This part joins a robot's forearm to its tilting head and holds the tilt drive. The datum is the tilt axis, at mid-width.

- Forearm: flat face 315 mm behind, with M6 threads at ±26 across, ±36 up, and 6 mm pins at ±52 across.
- Head: 78 mm wide, sweeping a 106 mm radius.
- Reducer on one side: 60 mm pilot, 75 mm flange seated 48 mm out, twelve M3 screws on a 68 mm circle.
- Other side: a hollow pivot with a 48 mm pilot and a flange seated 48 mm out, four M4 screws on 57 mm. Leads coil over it, 68 mm across.
- Motor: 58 mm square, 96 mm long, with a 40 mm pilot and four M4 threads on a 63 mm circle, parallel to the tilt axis and 165 mm behind it. Its belt runs 60 to 70 mm out and needs ±1.5 mm of adjustment.
- Top: a wear plate against the torch hose, 40 mm long and 60 mm across, centred 135 mm behind the axis, with two M4 screws at ±20 across.
- Loads: 12 kg held 206 mm from the tilt axis; peaks of 98 N m about the forearm and 51 N m about the tilt axis.
- Spatter; 500 a year.

A fork, a motor room and cable ways in one light piece call for a cored casting. It is A356 aluminium, sand-cast and milled from five sides.

The fork is 82 mm wide, 2 mm clear of the head on each side. Its root lies 110 mm behind the axis, 4 mm beyond the head's sweep. Each arm has a 7 mm floor, from 41 to 48 mm out, which carries the reducer or the pivot.

The motor room's walls above and below are 7 mm or more, but thin to under 4 mm at the front, where the housing narrows. The motor's holes are 3 mm oversize, so it slides ±1.5 mm to tension the belt.

Four M6 screws pass through a 12 mm rear wall. They are reached by a long driver through 12 mm holes in the fork's root. The two pins, 104 mm apart, can take the 98 N m alone: 98 / 0.104 = 0.94 kN each.

Both sides are faced at ±66 mm for covers. The belt runs out to 70 mm, 4 mm past that face, so the cover on its side can't be flat: it needs a pocket 4.8 mm deep.

The wear plate is not fully seated as drawn. Its seat, milled 52 mm above the axis, ends about 130 mm behind it, where the housing narrows, but the plate reaches forward to 135 - 20 = 115 mm. Its front 15 mm hang free, about 4 mm above the casting at the edge. The casting needs a pad there, milled level with the seat.

CAD program (FreeCAD, mm):

```python
"""Wrist housing."""

import math

import FreeCAD as App
import Part
from FreeCAD import Vector

X, Y, Z = Vector(1, 0, 0), Vector(0, 1, 0), Vector(0, 0, 1)
FOREARM_LENGTH = 575
DRAFT, STOCK = 1.2, 3  # sand castings
ZERO_SLOT = (3, 2)  # wide, deep: at an axis's zero a 3 mm gauge blade enters the slots on both sides of the joint
PITCH = {3: 0.5, 4: 0.7, 5: 0.8, 6: 1, 8: 1.25, 10: 1.5, 16: 2}
CLEARANCE = {3: 3.4, 4: 4.5, 5: 5.5, 6: 6.6, 8: 9, 10: 11, 16: 18}
DRILL_POINT = 140


def polar(radius, angle, z=0):
    return Vector(radius * math.cos(math.radians(angle)), radius * math.sin(math.radians(angle)), z)


def face_plane(at, out):
    """The placement of a face that looks along a main axis; its X is the next axis."""
    x_dir = Y if abs(out.x) > 0.9 else Z if abs(out.y) > 0.9 else X
    return App.Placement(at, App.Rotation(x_dir, out.cross(x_dir), out, "ZXY"))


def circle_of(at, out, diameter, angles):
    """Points on a bolt circle."""
    return [face_plane(at, out).multVec(polar(diameter / 2, a)) for a in angles]


MOTOR_PILOT, MOTOR_BOLT_CIRCLE, MOTOR_SCREW = 40, 63, 4

CORNERS = [(1, 1), (-1, 1), (-1, -1), (1, -1)]
ELBOW_FRONT = 98
FOREARM_END = 162
WRIST_SCREW_SPOTS, WRIST_DOWEL_SPOTS = [(a * 26, b * 36) for a, b in CORNERS], [(52, 0), (-52, 0)]
WRIST_START = ELBOW_FRONT + FOREARM_END - FOREARM_LENGTH
WRIST_HALF = 52
WRIST_NOSE_R = 43
WRIST_TAPER = (-135, -100)
WRIST_SIDE = 66
FORK_HALF, FORK_ROOT = 41, -110
FORK_FLOOR, J5_MOTOR_FACE, WRIST_REAR_WALL, WRIST_CABLE_WAY = 48, -35, 12, 40
J5_FLANGE = 75
J5_PILOT = 60
J5_CASE_CIRCLE = 68
J5_CASE_ANGLES = range(15, 360, 30)
BELT_PITCH = 3
BELT_LENGTH = 420
BELT_TAKE_UP = 1.5
PULLEY_TEETH = 30
J5_MOTOR_AT = Vector((PULLEY_TEETH * BELT_PITCH - BELT_LENGTH) / 2, J5_MOTOR_FACE, 0)
TRUNNION_PILOT = 48
TRUNNION_CIRCLE = 57
COIL_ROOM = 68
WRIST_COVER_SPOTS = [(x, z) for x in (-299, -216, -135) for z in (-41, 41)]
TOP_PLATE_AT = Vector(-135, 0, WRIST_HALF)
TOP_PLATE_SCREWS = (-20, 20)
ACCESS_DEPTH = 8
J5_SCREW_POINTS = circle_of(Vector(J5_MOTOR_AT.x, -FORK_FLOOR, 0), Y, MOTOR_BOLT_CIRCLE, range(45, 360, 90))
J5_SCREW_DEPTH = FORK_FLOOR + J5_MOTOR_FACE


def outline(y, corners, through=None):
    """A closed wire at y from (x, z, corner radius); its last side can be an arc through a point."""
    points = [Vector(x, y, z) for x, z, radius in corners]
    turns = []
    for i, (x, z, radius) in enumerate(corners):
        p = points[i]
        if not radius:
            turns.append([p])
            continue
        a = (points[i - 1] - p).normalize()
        b = (points[(i + 1) % len(points)] - p).normalize()
        half = a.getAngle(b) / 2
        reach = radius / math.tan(half)
        middle = p + (a + b).normalize() * (radius / math.sin(half) - radius)
        turns.append([p + a * reach, middle, p + b * reach])
    edges = []
    for i, turn in enumerate(turns):
        if len(turn) == 3:
            edges.append(Part.Arc(*turn).toShape())
        start, end = turn[-1], turns[(i + 1) % len(turns)][0]
        if through and i == len(turns) - 1:
            edges.append(Part.Arc(start, through, end).toShape())
        else:
            edges.append(Part.LineSegment(start, end).toShape())
    return Part.Wire(edges)


def panel(y, x0, x1, z0, z1, radius):
    return outline(y, [(x0, z0, radius), (x1, z0, radius), (x1, z1, radius), (x0, z1, radius)])


def block(low, high, along, corner):
    """A box with its edges along one axis rounded."""
    size = high - low
    box = Part.makeBox(size.x, size.y, size.z, low)
    edges = [e for e in box.Edges if abs(e.tangentAt(e.FirstParameter).dot(along)) > 0.9]
    return box.makeFillet(corner, edges)


def pocket(y, floor, x0, x1, half, radius, edge=3, draft=3):
    """A cast pocket that narrows from y to its floor, with the edges of the floor rounded."""
    inset = abs(floor - y) * math.tan(math.radians(draft))
    solid = Part.makeLoft([
        panel(y, x0, x1, -half, half, radius),
        panel(floor, x0 + inset, x1 - inset, inset - half, half - inset, radius - inset),
    ], True, True)
    return solid.makeFillet(edge, [e for e in solid.Edges if abs(e.CenterOfMass.y - floor) < 0.01])


def revolved(profile, at, out):
    """A profile of (radius, height) turned about the normal of a face."""
    points = [Vector(r, 0, h) for r, h in profile]
    solid = Part.Face(Part.makePolygon(points + points[:1])).revolve(Vector(0, 0, 0), Z, 360)
    return solid.transformed(face_plane(at, out).toMatrix())


def land(at, out, size, stock=STOCK, corner=25):
    """A machined rectangular face about a point, with its size along the next two axes."""
    a, b = size
    solid = block(Vector(-a / 2, -b / 2, 0), Vector(a / 2, b / 2, stock + 1), Z, corner)
    return solid.transformed(face_plane(at, out).toMatrix())


def bore(at, out, d, depth, lead=0.5):
    """A round seat below a point on a face."""
    r = d / 2
    mouth = [(r, -lead), (r + lead, 0)] if lead else [(r, 0)]
    return revolved([(0, -depth), (r, -depth), *mouth, (0, 0)], at, out)


def holes(points, out, d, depth, kind="plain", through=False, sink=()):
    """Drilled holes that start at points on a face whose normal is out.

    kind: plain, tapped or reamed; sink: counterbore or spot face: diameter, height above the points.
    """
    r = d / 2
    if through:
        profile = [(0, -depth), (r, -depth), (r, 0)]
    else:
        # Diameter and full-size depth of the drilled hole.
        drill, drilled = d, depth
        if kind == "tapped":
            drill, drilled = d - PITCH[d], depth + 2 * PITCH[d]
        elif kind == "reamed":
            drill, drilled = round(d - 0.2, 1), depth + 0.8
        step = [(drill / 2, -depth), (r, -depth)] if drill < d else []
        tip = drill / 2 / math.tan(math.radians(DRILL_POINT / 2))
        profile = [(0, -drilled - tip), (drill / 2, -drilled), *step, (r, 0)]
    if sink:
        profile += [(sink[0] / 2, 0), (sink[0] / 2, sink[1] + 1), (0, sink[1] + 1)]
    else:
        profile += [(0, 0)]
    return [revolved(profile, p, out) for p in points]


def zero_slot(at, length):
    """A zero slot that runs along Y from a point on a face that looks along X."""
    wide, deep = ZERO_SLOT
    r, x, y0, y1 = wide / 2, at.x - deep, at.y, at.y + length
    wire = Part.Wire([
        Part.LineSegment(Vector(x, y0, -r), Vector(x, y1, -r)).toShape(),
        Part.Arc(Vector(x, y1, -r), Vector(x, y1 + r, 0), Vector(x, y1, r)).toShape(),
        Part.LineSegment(Vector(x, y1, r), Vector(x, y0, r)).toShape(),
        Part.Arc(Vector(x, y0, r), Vector(x, y0 - r, 0), Vector(x, y0, -r)).toShape(),
    ])
    return Part.Face(wire).extrude(X * (deep + 1))


def wrist_outline(y, start, grow):
    """The outline of the casting at y, drawn in by the draft."""
    inset = abs(y) * math.tan(math.radians(DRAFT))
    half, nose, (wide, narrow) = WRIST_HALF + grow - inset, WRIST_NOSE_R + grow - inset, WRIST_TAPER
    shift = inset * math.tan(math.atan2(half - nose, narrow - wide) / 2)
    wide, narrow, start = wide - shift, narrow - shift, start + inset
    convex, concave, rear = 40 - inset, 40 + inset, 2.5 - inset
    return outline(y, [
        (0, nose, 0), (narrow, nose, concave), (wide, half, convex), (start, half, rear),
        (start, -half, rear), (wide, -half, convex), (narrow, -nose, concave), (0, -nose, 0),
    ], through=Vector(nose, y, 0))


def wrist_body():
    side = WRIST_SIDE + STOCK
    halves = [Part.makeLoft([wrist_outline(0, WRIST_START - 4, 1.5), wrist_outline(y, WRIST_START - 4, 1.5)], True, True)
              for y in (side, -side)]
    body = halves[0].fuse(halves[1])
    for x0, x1, half, radius, deep in ((-290, -212, 32, 10, 25), (-150, 0, 21, 16, 18), (-112, 32, 33, 30, 18)):
        body = body.cut(pocket(-side, deep - side, x0, x1, half, radius))
    body = body.cut(pocket(side, FORK_FLOOR + 2, -160, 34, 34, 30))  # cable channel
    return body.removeSplitter()


def wrist_rooms():
    """The motor room with its window, and the gap of the fork."""
    rear, front = WRIST_START + WRIST_REAR_WALL, FORK_ROOT - ACCESS_DEPTH
    room = block(Vector(rear, J5_MOTOR_FACE - 1, -45), Vector(front, 50, 45), Y, 3)
    room = room.cut(block(Vector(J5_MOTOR_AT.x - 32, J5_MOTOR_FACE - 2, -32),
                          Vector(J5_MOTOR_AT.x + 32, J5_MOTOR_FACE + 2, 32), Y, 6))
    side = WRIST_SIDE + STOCK
    window = [block(Vector(rear + 12, side - 22, -35), Vector(front - 4, side, 35), Y, 8)]
    window += [Part.makeCylinder(15.5, 22, Vector(p.x, side - 22, p.z), Y) for p in J5_SCREW_POINTS]
    room = room.multiFuse(window).removeSplitter()
    return [room, block(Vector(FORK_ROOT, -FORK_HALF, -60), Vector(60, FORK_HALF, 60), Z, 4)]


FORK_WALL = FORK_FLOOR - FORK_HALF
ROOM_DEPTH = WRIST_SIDE - FORK_FLOOR
WRIST_CUTS = [
    # cover faces
    *(land(Vector(-138, side * WRIST_SIDE, 0), Y * side, (130, 390)) for side in (-1, 1)),
    # reducer room, pilot and screws
    bore(Y * -WRIST_SIDE, Y * -1, J5_FLANGE + 1, ROOM_DEPTH, lead=0),
    bore(Y * -FORK_FLOOR, Y * -1, J5_PILOT, FORK_WALL),
    *holes(circle_of(Y * -FORK_FLOOR, Y, J5_CASE_CIRCLE, J5_CASE_ANGLES), Y * -1, 3, FORK_WALL, "tapped", True),
    # pulley room and motor way
    bore(Vector(J5_MOTOR_AT.x, -WRIST_SIDE, 0), Y * -1, 80, ROOM_DEPTH, lead=0),
    bore(Vector(J5_MOTOR_AT.x, -FORK_FLOOR, 0), Y * -1, MOTOR_PILOT + 2 * BELT_TAKE_UP, J5_SCREW_DEPTH + 2),
    # coil room, trunnion pilot and screws
    bore(Y * WRIST_SIDE, Y, COIL_ROOM + 1, ROOM_DEPTH, lead=0),
    bore(Y * FORK_FLOOR, Y, TRUNNION_PILOT, FORK_WALL),
    *holes(circle_of(Y * FORK_FLOOR, Y, TRUNNION_CIRCLE, range(45, 360, 90)), Y, 4, FORK_WALL, "tapped", True),
    # lead clip
    *holes([Vector(-100, FORK_FLOOR, 12)], Y, 4, FORK_WALL, "tapped", True, (14, 2)),
    zero_slot(Vector(WRIST_NOSE_R + 0.5, FORK_HALF - 2, 0), 12),
    # J5 motor face
    land(J5_MOTOR_AT, Y, (68, 87), 2),
    # the motor slides in these to tension the belt
    *holes(J5_SCREW_POINTS, Y * -1, MOTOR_SCREW + 2 * BELT_TAKE_UP, J5_SCREW_DEPTH, through=True),
    # cover screws
    *(hole for side in (-1, 1)
      for hole in holes([Vector(x, side * WRIST_SIDE, z) for x, z in WRIST_COVER_SPOTS], Y * side, 5, 11, "tapped")),
    # forearm face, cable way, screws and dowels
    land(X * WRIST_START, X * -1, (165, 135), 4),
    bore(X * WRIST_START, X * -1, WRIST_CABLE_WAY, WRIST_REAR_WALL, lead=0),
    *holes([Vector(WRIST_START, y, z) for y, z in WRIST_SCREW_SPOTS], X * -1, CLEARANCE[6], WRIST_REAR_WALL, through=True),
    *holes([Vector(WRIST_START, y, z) for y, z in WRIST_DOWEL_SPOTS], X * -1, 6, 8.5, "reamed"),
    # driver ways
    *holes([Vector(FORK_ROOT, y, z) for y, z in WRIST_SCREW_SPOTS], X, 12, ACCESS_DEPTH, through=True),
    # wear plate seat and screws
    land(TOP_PLATE_AT, Z, (56, 76), 2, corner=10),
    *holes([TOP_PLATE_AT + Y * y for y in TOP_PLATE_SCREWS], Z, 4, 7, "tapped", True),
]

housing = wrist_body()
housing = housing.cut(wrist_rooms()).removeSplitter()
housing = housing.cut(WRIST_CUTS).removeSplitter()

result = housing
Part.show(result)
```
